A drone's slide-in battery meets its plug end to end, and five live contacts cross the gap. This seal keeps water and dust away from them.

- Plug face: 30 × 7.8 mm, corners 0.5.
- From its middle rises a boss 25.2 × 3.0 mm, 2 mm high, which carries all the contacts; the seal goes round it, glued to the plug's face.
- The battery's socket has a flat face opposite. It arrives square to the plug, and its catch holds it 2.8 mm from the plug's face, with 0.25 mm of play each way. Its hard stop lies further in, at 2.3 mm.
- The plug floats 0.8 mm each way and must stay free to find its socket, so the seal must be soft.
- Mated and parted at every battery change, outdoors.
- It must not conduct; the supply is 44.4 V at up to 120 A.
- IP64 when mated.
- 150 a year.

Only the frame between boss and plug edge is free, so the ring is 30 × 7.8 mm outside and 25.2 × 3.0 mm inside, 2.4 mm wide all round. The real choices are thickness and material.

At 4 mm free the seal stands 2 mm proud of the boss and touches the socket before the battery is home. The last 1.2 mm of travel squeezes it to 2.8 mm, or by 30 %. The catch's play makes that 24 to 36 %. A push to the hard stop squeezes it by 43 % for a moment, and the boss still clears the socket by 0.3 mm. Because the faces close square, the foam is pressed and not wiped, which spares it at each change.

Closed-cell foam insulates, takes up little water and yields sideways with the floating plug, where solid rubber would tend to hold it. One ring encloses all five contacts, as there is no width for separate seals. It is laser-cut from sheet, which suits a frame this narrow.

CAD program (CadQuery, mm):

```python
"""Contact gasket. It is squeezed between the plug's nose and the socket as the battery slides home, and shuts all five contacts in. It is drawn free, and the side that lies on the plug is at z = 0."""

import cadquery as cq

CONTACT = (30, 20)
CONTACT_NOSE = (7, 7.8)
CONTACT_SEAL = 2.4
CONTACT_SEAL_T = 4


def contact_face(inset=0):
    """The face on which plug and socket meet, round its middle."""
    wide, high = CONTACT[0] - 2 * inset, CONTACT_NOSE[1] - 2 * inset
    return cq.Sketch().rect(wide, high).vertices().fillet(0.5)


gasket = (
    cq.Workplane("XY")
    .placeSketch(contact_face())
    .extrude(CONTACT_SEAL_T)
    .cut(cq.Workplane("XY").placeSketch(contact_face(CONTACT_SEAL)).extrude(CONTACT_SEAL_T))
)

result = gasket
```
